- What the operator holds: the grip on the end of a vacuum valve's lever, pushed through a quarter turn with about 24 N.
- Lever: a 10 mm rod with a flat end face and an M6 stud 12 long, its first 2 relieved. The face's centre is the datum. It lies 73.6 from the valve's turning axis and 62 above the pipe's axis; the rod rises 10° outward.
- Room: nothing beyond 110 from the turning axis. Pipe clamps below reach 40 above the pipe's axis, and fingers need about 10 over them.
- Worst load: 150 N from any side.
- Air, bare hands, up to 130 °C, low mass.
- 1,500 a year.

A hand pushes this from changing sides as the lever swings, so the grip is a ball, with no edge to find. At 24 mm it fills the fingers and ends 95 mm from the turning axis. Its underside stays 52 mm above the pipe's axis, 12 mm over the clamps.

It is turned from 6061-T6 bar and anodised black: light, and sound at 130 °C. At that heat, though, it burns a bare hand at a touch, and a plastic ball would too. It is safe in bare hands only below about 50 °C, so the need for bare hands up to 130 °C is not met, and no other ball would meet it. The lead engineer must choose: heatproof gloves until the ball has cooled, or no turning of the valve until then. Gloves keep the valve usable while hot, but a gloved finger, about 14 mm thick, doesn't fit the 12 mm over the clamps, so it must push on the ball's side. Either way the valve's instructions must say so, and the hub's designer is asked for a hot-surface sign, 20 mm wide, laser-marked on the hub's flat top, beside the lever. The flat and thread are cut first; the crown is then turned with the ball screwed on a threaded stub.

The ball is cut off 9.5 mm below its centre. That makes a flat 14.7 mm across, which seats fully on the 10 mm rod. It also keeps the push close to the joint: 150 N × 9.5 mm is only 1.4 N m. The M6 thread is 15 mm deep for the 12 mm stud, in a hole 17 mm deep that gives the tap room and leaves 4.5 mm at the crown.

The model, in build123d:

```python
"""Ball knob. The origin is the centre of the rod's end face; z runs outward along the rod, not straight up."""

from build123d import *

TAP_DRILL = {3: 2.5, 6: 5}
STUD_M = 6
STUD_TAP, STUD_DRILL = 15, 17
BALL_D, BALL_H = 24, 21.5
BALL_Z = BALL_H - BALL_D / 2

with BuildPart() as ball:
    with Locations((0, 0, BALL_Z)):
        Sphere(BALL_D / 2)
    split(bisect_by=Plane.XY)
    with Locations(Plane.YX):
        CounterBoreHole(TAP_DRILL[STUD_M] / 2, STUD_M / 2, STUD_TAP, STUD_DRILL)

result = ball.part
```
